Design the housing over a height latch, at the end of a 50 x 25 mm steel tube arm lying flat. Zero is the arm's top face on the axis of an upright 22 mm rod that slides through it. The arm ends 30 mm beyond.

A flat bolt, 16 x 6 mm, slides on the arm from 8 to 140 mm back, and engages grooves in the rod. It must be guided sideways, kept down, and stopped after a 4 mm pull. Behind it a spring, 6 mm across and 25 long, needs a seat. A 14 mm square thumb-pad neck rises from the bolt at 120 mm.

The rod's knob, 24 mm across its foot, must stop 20 mm above the arm; rod and wheel weigh about 35 N. Pilot holes for 4.8 mm screws are in the arm's sides, 12.5 mm down, at 0 on one side and 150 on the other. A wheel turns 59 mm below. Handled daily; 250 a year.

Guiding, stopping and seating the latch would take several small parts. One ABS moulding does it with ribs under its roof, which justifies a simple tool even at 250 a year.

The shell is 228 mm long, with 3 mm walls and 1 degree of draft, open below. It reaches 38 mm under the arm's top, clear of the wheel. Two long ribs guide the bolt with 0.1 mm at their roots. Two cross ribs end 0.3 mm above it. A pair of short ribs pockets the spring, and their ends stop the bolt after 4 mm. More ribs bear on the arm's sides at the screws. Ribs are about 2 mm thick, to limit sink marks.

The two screw holes are drilled afterwards, so the tool needs no side cores.

The notch in the rear wall, which sits over the arm, is 50.8 mm wide at its top. A 50 mm tube can measure about 50.5 mm with its tolerance and paint, and would jam in a notch of 50.2 mm. For the same reason the gap between the ribs at the arm's sides is 50.6 mm at the arm's top; 50.4 mm would be 0.1 mm too tight.

The rod's hole is 23 mm, so the knob lands on a rim only 0.5 mm wide. That suits a rod lowered by hand; a dropped one must be tested.

CAD program (CadQuery, mm):

```python
"""Latch case. The brief's zero lies at x = 665, y = 0, z = 248; back along the arm is -x."""

import math
import cadquery as cq

SIDES = (-1, 1)
CLEAR = {3: 3.4, 4: 4.5, 5: 5.5, 6: 6.6, 8: 9, 10: 11}
RIB_DRAFT = 0.6
BAR_W = 50
BAR_H = 25
ARM_Z = 188.5
ARM_RISE = 47
ARM_TOP = ARM_Z + ARM_RISE + BAR_H / 2
ROD_AT = 665
ROD_D = 22
CASE_FROM, CASE_TO, CASE_W, CASE_Z, CASE_TOP = 480, 708, 62, 210, 268
CASE_SCREWS = [(ROD_AT, 1), (515, -1)]
CASE_T, CASE_DRAFT, CASE_RIBS = 3, 1, (570, 635)
LATCH_W, LATCH_T, LATCH_TAIL, LATCH_PULL, LATCH_SPRING, PAD_AT = 16, 6, 525, 4, 25, 545


def tan(angle):
    return math.tan(math.radians(angle))


def block(x, y, z):
    """A box between the limits x, y and z."""
    return cq.Workplane("XY", origin=(x[0], y[0], z[0])).box(x[1] - x[0], y[1] - y[0], z[1] - z[0], centered=False)


def rib(x, y, root, tip):
    """A moulded rib between the limits x and y, which thins from its root down to its tip."""
    return (
        cq.Workplane("YX", origin=(sum(x) / 2, sum(y) / 2, root))
        .rect(abs(y[1] - y[0]), abs(x[1] - x[0]))
        .extrude(root - tip, taper=RIB_DRAFT)
    )


def tube_notch(x, foot, top, length):
    """The drafted notch by which a moulding sits over the 50 x 25 tube."""
    half = BAR_W / 2 + 0.4  # with room for the tube's tolerance and paint
    flare = half + (top - foot) * tan(RIB_DRAFT)
    return (
        cq.Workplane("YZ", origin=(x, 0, 0))
        .polyline([(-flare, foot), (flare, foot), (half, top), (-half, top)])
        .close()
        .extrude(length)
    )


def case_form(wall):
    half = CASE_W / 2 + 0.4
    section = (
        cq.Sketch()
        .rect(CASE_TO - CASE_FROM - 2 * wall, 2 * (half - wall))
        .vertices("<X")
        .fillet(14 - wall)
        .reset()
        .vertices(">X")
        .fillet(18 - wall)
        .reset()
    )
    return (
        cq.Workplane("XY", origin=((CASE_FROM + CASE_TO) / 2, 0, CASE_Z))
        .placeSketch(section)
        .extrude(CASE_TOP - CASE_Z - wall, taper=CASE_DRAFT)
        .faces(">Z")
        .edges()
        .chamfer(1.5 - wall / 3)
    )


def case_moulding():
    """Ribs under the roof guide the bolt, stop it, pocket its spring, and bear on the sides of the arm."""
    roof, seat = CASE_TOP - CASE_T, LATCH_TAIL - LATCH_SPRING + 0.1
    case = case_form(0).cut(case_form(CASE_T))
    for s in SIDES:
        case = case.union(rib((LATCH_TAIL, ROD_AT - 16), (s * (LATCH_W / 2 + 0.1), s * (LATCH_W / 2 + 2)), roof, ARM_TOP))
        case = case.union(rib((seat - 1, LATCH_TAIL - LATCH_PULL + 0.1), (s * 3.2, s * 5), roof, ARM_TOP))
        for x in (u + k * 4 for u, _ in CASE_SCREWS for k in SIDES):
            case = case.union(rib((x - 1, x + 1), (s * (BAR_W / 2 + 0.1), s * (CASE_W / 2 - 1.5)), roof, ARM_TOP - BAR_H + 1))
    case = case.union(rib((seat - 2, seat), (-6, 6), roof, ARM_TOP))
    case = case.union(rib((seat + 10, seat + 12), (-4, 4), roof, ARM_TOP + 6.6))
    for x in CASE_RIBS:
        case = case.union(rib((x - 1, x + 1), (-LATCH_W / 2 - 1, LATCH_W / 2 + 1), roof, ARM_TOP + LATCH_T + 0.3))
    rod_hole = cq.Workplane("XY", origin=(ROD_AT, 0, roof)).circle((ROD_D + 1) / 2).extrude(CASE_T)
    return (
        case.cut(tube_notch(CASE_FROM, CASE_Z, ARM_TOP, 10))
        .cut(block((PAD_AT - 7 - LATCH_PULL - 0.3, PAD_AT + 7.3), (-7.3, 7.3), (roof, CASE_TOP)))
        .cut(rod_hole)
    )


case = case_moulding()
for u, s in CASE_SCREWS:
    case = case.cut(
        cq.Workplane("XZ", origin=(u, s * (CASE_W / 2 + 1), ARM_Z + ARM_RISE))
        .circle(CLEAR[5] / 2)
        .extrude(s * (CASE_T + 2))
    )

result = case
```
